- Joins two lengths of a robot's floor track end to end, so that rails and rack stay in line over the joint. There is one on each side of the track.
- It lies on the flat tops of two butted steel foot strips, each 20 mm thick. Datum: the joint line at the strips' outer edge.
- Free band on the strips: from the outer edge to 55 mm inward, where the rail beam stands.
- The rails are laid after the plates. They bridge the joint, and each is clamped against a milled ridge on both rail beams.
- Levelling nuts, 28 mm over corners, sit 150 mm either side of the joint and 23 mm in from the edge.
- 40 mm of height is free above the strips, under the carriage's drive.
- Load: the carriage drive pushes on one side of the track only, so nearly all of its 12 kN peak thrust may cross the joint through one plate.
- The joint is taken apart if the track is moved, and must go back to the same place.
- Dusty hall, indoors.
- 40 a year.

The plate has to pull 12 kN and, more importantly, find the same position again. Screws in clearance holes can't do the second job, so each strip gets one 10 mm dowel in a reamed hole, 60 mm from the joint, with an M10 screw on either side of it at 28 and 92 mm. That fixes the distance along the track, but not the line: the screws have 0.5 mm of play all round, 32 mm from the dowel, so over the 120 mm between dowels the plate can swing 0.5 / 32 × 120 = 1.9 mm to either side. The screws must therefore stay loose until the rails are clamped against their ridges on both lengths, and only then be tightened. If friction fails, a dowel sees 12,000 / 78.5 = 153 MPa.

A 40 × 12 mm flat bar in S235 is enough: across an 11 mm screw hole it keeps 29 × 12 = 348 mm², or 34 MPa. At 40 mm wide it lies inside the 55 mm band. At 220 mm long it ends 40 mm short of the levelling nuts' centres, which leaves room for a spanner.

Stock bar needs only sawing, drilling and reaming. Tumbling takes off the burrs before paint.

CAD program (CadQuery, mm):

```python
"""Splice plate, drawn where it lies on the track: x = 0 is the track's middle, 520 from the strips' outer edge, y = 0 the joint, and z = 0 the strips' underside."""

import cadquery as cq

CLEARANCE = {10: 11}


def grid(us, vs):
    return [(u, v) for u in us for v in vs]


FOOT_Z = (0, 20)
SPLICE_BOX = (480, 520, -110, 110, FOOT_Z[1], FOOT_Z[1] + 12)  # across each joint of two modules
SPLICE_SCREWS, SPLICE_DOWELS = grid([500], (-92, -28, 28, 92)), grid([500], (-60, 60))
SCREW_SIZE, DOWEL_D = 10, 10

x0, x1, y0, y1, z0, z1 = SPLICE_BOX

result = (
    cq.Workplane("XY", origin=(0, 0, z0))
    .moveTo((x0 + x1) / 2, (y0 + y1) / 2)
    .rect(x1 - x0, y1 - y0)
    .extrude(z1 - z0)
    .faces(">Z")
    .workplane(origin=(0, 0, z1))
    .pushPoints(SPLICE_SCREWS)
    .hole(CLEARANCE[SCREW_SIZE])
    .faces(">Z")
    .workplane(origin=(0, 0, z1))
    .pushPoints(SPLICE_DOWELS)
    .hole(DOWEL_D)
)
```
